Needed 30,000 times a year, this pinion carries a driving wheel and turns a 37-tooth wheel at about 4.1 : 1 inside a servo, at up to 830 rpm in grease. From the upper face of its lower bush as datum, the bushes, both of 2.00 mm bore, run from -1.9 to 0 mm and from 7.25 to 9.15 mm, each with a 0.2 mm washer against the pinion. The driving wheel's hub, to be pressed on, lies from 0.2 to 2.4 mm, and the driven wheel (module 0.4, 25 degrees, profile shift -0.35) is 9.2 mm away from 3.7 to 6.7 mm. A stall brings 0.55 N m, with 240 N on the upper bush.

A ratio of 4.1 : 1 to 37 teeth gives nine. Their root circle is only 2.88 mm across, too small to bore for a separate axle, so the pinion is cut on its own shaft. The journals are 1.98 mm across and 2 mm long. The upper load acts about 1.1 mm from the shoulder: 240 x 1.1 / 0.76 mm³ = 350 MPa, well within hardened 16MnCr5.

The body is 6.8 mm long, which leaves 0.05 mm of end float between the washers. The hob cuts teeth along all of it. Over the lowest 2.2 mm they are turned down from 4.6 to 4.1 mm, which makes a toothed stub that keys into the hub and a shoulder that sets its height. The stub's end is chamfered.

The blank is turned from bar, hobbed, case-hardened, and ground on journals and stub. The small flanks are the weak spot: I estimate 2,950 MPa of contact stress at stall, so repeated stalls will mark them.

The model, in FreeCAD:

```python
"""Second pinion; z = 0 is the end of its toothed stub, 0.2 mm above the brief's datum."""

import math
import FreeCAD as App
import Part
from FreeCAD import Vector

LEAD_IN = 0.3


class Gear:
    def __init__(self, module, teeth, shift, addendum=1, angle=20, backlash=0.015):
        self.module = module
        self.teeth = teeth
        self.shift = shift
        self.addendum = addendum
        self.angle = angle
        self.backlash = backlash


SECOND_PINION = Gear(0.4, 9, 0.35, 0.9, 25)
ROOT_ROUND = 0.2  # the depth of the arc at the root, times the module
DECK_TOP = -2.9
THRUST_BOSS_H = 0.2
GEAR_GAP = 0.3
FIRST_FACE, SECOND_FACE, OUTPUT_FACE, THIRD_FACE = 1, 1.8, 4.8, 3
FIRST_Z = DECK_TOP + THRUST_BOSS_H
SECOND_WHEEL_Z = FIRST_Z + FIRST_FACE + GEAR_GAP
THIRD_Z = SECOND_WHEEL_Z + SECOND_FACE + GEAR_GAP  # it stands on the first gear's pinion
OUTPUT_Z = THIRD_Z + 0.1
THIRD_TOP_Z = OUTPUT_Z + OUTPUT_FACE + GEAR_GAP + THIRD_FACE
REAR_AXLE_BORE, REAR_AXLE_BUSH_L = 2, 1.9
RUNNING_PLAY = 0.02
SMALL_CHAMFER = 0.15
REAR_JOURNAL_D, REAR_JOURNAL_L = REAR_AXLE_BORE - RUNNING_PLAY, 2
SHIM_T = 0.2
HOOD_BUSH_Z = 0.3
SECOND_PINION_Z = HOOD_BUSH_Z + REAR_AXLE_BUSH_L + SHIM_T
SECOND_LENGTH = THIRD_TOP_Z + GEAR_GAP - SECOND_PINION_Z
SECOND_STUB_D, SECOND_STUB_L = 4.1, 2.2


def polar(radius, angle):
    return Vector(radius * math.cos(angle), radius * math.sin(angle), 0)


def tip_r(gear):
    return gear.module * (gear.teeth / 2 + gear.addendum + gear.shift)


def root_r(gear):
    return gear.module * (gear.teeth / 2 - 1.25 + gear.shift)


def half_tooth(gear, radius):
    """Half the angle that an involute tooth spans at this radius."""
    pressure, pitch_r = math.radians(gear.angle), gear.module * gear.teeth / 2
    thickness = gear.module * (math.pi / 2 + 2 * gear.shift * math.tan(pressure)) - gear.backlash
    roll = math.acos(min(1, pitch_r * math.cos(pressure) / radius))
    return thickness / (2 * pitch_r) + math.tan(pressure) - pressure - math.tan(roll) + roll


def spline(points):
    curve = Part.BSplineCurve()
    curve.interpolate(points)
    return curve.toShape()


def toothed(gear):
    """A gear's outline with a tooth on +x and round roots.

    Inside the base circle the flanks are radial.
    """
    floor, outer = root_r(gear), tip_r(gear)
    foot_r = floor + ROOT_ROUND * gear.module
    start = gear.module * gear.teeth / 2 * math.cos(math.radians(gear.angle))
    radii = [start + (outer - start) * (k / 4) ** 1.5 for k in range(5)]
    rising, falling = ([polar(r, side * half_tooth(gear, r)) for r in radii] for side in (-1, 1))
    foot, pitch = half_tooth(gear, foot_r), 2 * math.pi / gear.teeth
    tooth = [
        Part.LineSegment(polar(foot_r, -foot), rising[0]).toShape(),
        spline(rising),
        Part.Arc(rising[-1], polar(outer, 0), falling[-1]).toShape(),
        spline(falling[::-1]),
        Part.LineSegment(falling[0], polar(foot_r, foot)).toShape(),
        Part.Arc(polar(foot_r, foot), polar(floor, pitch / 2), polar(foot_r, pitch - foot)).toShape(),
    ]
    edges = [edge.rotated(Vector(0, 0, 0), Vector(0, 0, 1), k * 360 / gear.teeth) for k in range(gear.teeth) for edge in tooth]
    return Part.Face(Part.Wire(edges))


def stub_pinion(gear, length, stub_d, stub_l):
    """A pinion whose teeth are turned down at z = 0 to a chamfered stub with a shoulder."""
    stub_r, clear_r = stub_d / 2, 2 * tip_r(gear)
    teeth = toothed(gear).extrude(Vector(0, 0, length))
    stub = Part.makeCone(stub_r - LEAD_IN, stub_r, LEAD_IN).fuse(
        Part.makeCylinder(stub_r, stub_l - LEAD_IN, Vector(0, 0, LEAD_IN))
    )
    turned = Part.makeCylinder(clear_r, stub_l).cut(stub)
    seam_angle = 180 / gear.teeth
    return teeth.cut(turned.rotated(Vector(0, 0, 0), Vector(0, 0, 1), seam_angle))


pinion = stub_pinion(SECOND_PINION, SECOND_LENGTH, SECOND_STUB_D, SECOND_STUB_L)
# Its two journals
pinion = pinion.fuse(
    Part.makeCylinder(REAR_JOURNAL_D / 2, SECOND_LENGTH + 2 * REAR_JOURNAL_L, Vector(0, 0, -REAR_JOURNAL_L))
).removeSplitter()
end_zs = (-REAR_JOURNAL_L, SECOND_LENGTH + REAR_JOURNAL_L)
ends = [e for e in pinion.Edges if any(abs(e.CenterOfMass.z - z) < 1e-4 for z in end_zs)]
pinion = pinion.makeChamfer(SMALL_CHAMFER, ends)

result = pinion
Part.show(result)
```
